- Upright shaft that turns a stirrer in a ball trough, driven by a gear at its foot.
- Heights count from the gear's underside.
- Gear: 6 mm bore, 0 to 19.1, M4 set screw at 13.5.
- Two flanged plain bushes, 6 mm bore: 19.25 to 25.25 with the flange below, 28.55 to 34.55 with the flange on top.
- Coupling: 6 mm bore, 51.6 to 69.6, M4 set screw at 56.1. The stirrer's rod fills it from 60.6 up.
- The shaft must neither drop nor lift.
- Stirring takes about 0.05 N m; a jam can bring 0.35 N m. Up to 100 rpm, dry.
- 3,000 a year.

Both set screws need a flat, and the bushes need a full round. One flat therefore runs from the foot to 17, short of the lower bush, and another covers the top 8 mm, inside the coupling. The shaft ends at 60.6, where the rod begins.

A clip in a groove at 34.6 rests on the upper bush's flange and carries the weight. The gear's hub, 0.15 mm under the lower flange, stops it from lifting. No shoulder is needed, so the shaft is one diameter, 5.96 mm, ground from free-cutting bar, milled and oiled.

The groove's 4 mm core is the weakest section in torsion. A jam twists it with 16 × 350 / (π × 4³) = 28 MPa, far below what this steel bears.

The model, in CadQuery:

```python
"""Stirrer shaft."""

import cadquery as cq

CLIP_GROOVE = 0.8
CAP_AT = (50, 116)
GEAR_FACE = 8
SHAFT_6 = 5.96
FLAT_6 = 2.5
STIRRER_CLIP = 146.6
COUPLING_H = 18
COUPLING_Z = 163.6

STIRRER_FOOT, STIRRER_HEAD = CAP_AT[1] - GEAR_FACE / 2, COUPLING_Z + COUPLING_H / 2
STIRRER_L = STIRRER_HEAD - STIRRER_FOOT


def shaft(d, length, grooves, flats, height):
    rod = cq.Workplane("XY").circle(d / 2).extrude(length)
    rod = rod.faces("<Z or >Z").edges().chamfer(0.4)
    for z, root in grooves:
        rod = rod.cut(cq.Workplane("XY", origin=(0, 0, z)).circle((d + 1) / 2).circle(root / 2).extrude(CLIP_GROOVE))
    for start, end in flats:
        rod = rod.cut(cq.Workplane("XY", origin=(height, 0, start)).box(d - height, 2 * d, end - start, centered=(False, True, False)))
    return rod


result = shaft(SHAFT_6, STIRRER_L, [(STIRRER_CLIP - STIRRER_FOOT, 4)], [(0, 17), (STIRRER_L - 8, STIRRER_L)], FLAT_6)
```
